Background: a 12.5 kg battery sits in a recess in a pod's sheet floor. A steel strap across its top holds it down, with one of these posts at each end.

- The post stands on the 1.2 mm steel floor. Its centre is 7.5 mm from the edge of the recess.
- The battery's top is 51.3 mm above the floor. Between it and the strap lies a foam pad, 6 mm thick when free, to be squeezed by a third.
- The strap is 3 mm thick and held by an M6 x 12 screw. It must end up hard on the post, so that no one can crush the pad.
- Shocks of three times the battery's weight, shared by two posts: 184 N each.
- The strap comes off at every battery change, by torchlight and with gloves.
- 800 a year.

The post's length does the real work. The battery's top at 51.3 mm plus 4 mm of squeezed pad gives 55.3 mm. The strap then lands on steel with the pad a third flat, whatever the torque.

It is 10 mm round bar in S235. That leaves 2 mm of wall round the M6 thread and keeps the foot 2.5 mm from the edge of the recess, room for the weld. The 184 N pull is only about 4 MPa in the threaded part, so strength doesn't set the diameter.

The thread is 14 mm deep. The screw reaches 9 mm into it, one and a half diameters, which suits a thread that is used at every battery change. The rest of the post is solid, so no hole goes through the pod's floor.

It is turned, drilled and tapped from one end, with 0.3 mm chamfers, and the thread is masked when the frame is powder coated.

CAD program (CadQuery, mm):

```python
"""Strap post."""

import cadquery as cq

TUB_T = 1.2
TUB_Z = 602
POD_FLOOR = TUB_Z + TUB_T
WELL_Z = 519
WELL_T = 1.5
BATTERY = (207, 320, 130)
PAD_FITTED = 4
BATTERY_Z = WELL_Z + WELL_T + PAD_FITTED
STRAP_Z = BATTERY_Z + BATTERY[2] + PAD_FITTED

STRAP_POST_LENGTH, STRAP_TAP_DEPTH = STRAP_Z - POD_FLOOR, 14

result = (
    cq.Workplane("XY")
    .circle(10 / 2)
    .extrude(STRAP_POST_LENGTH)
    .edges("%CIRCLE")
    .chamfer(0.3)
    .faces(">Z")
    .workplane(origin=(0, 0, STRAP_POST_LENGTH))
    .hole(6, STRAP_TAP_DEPTH)
)
```
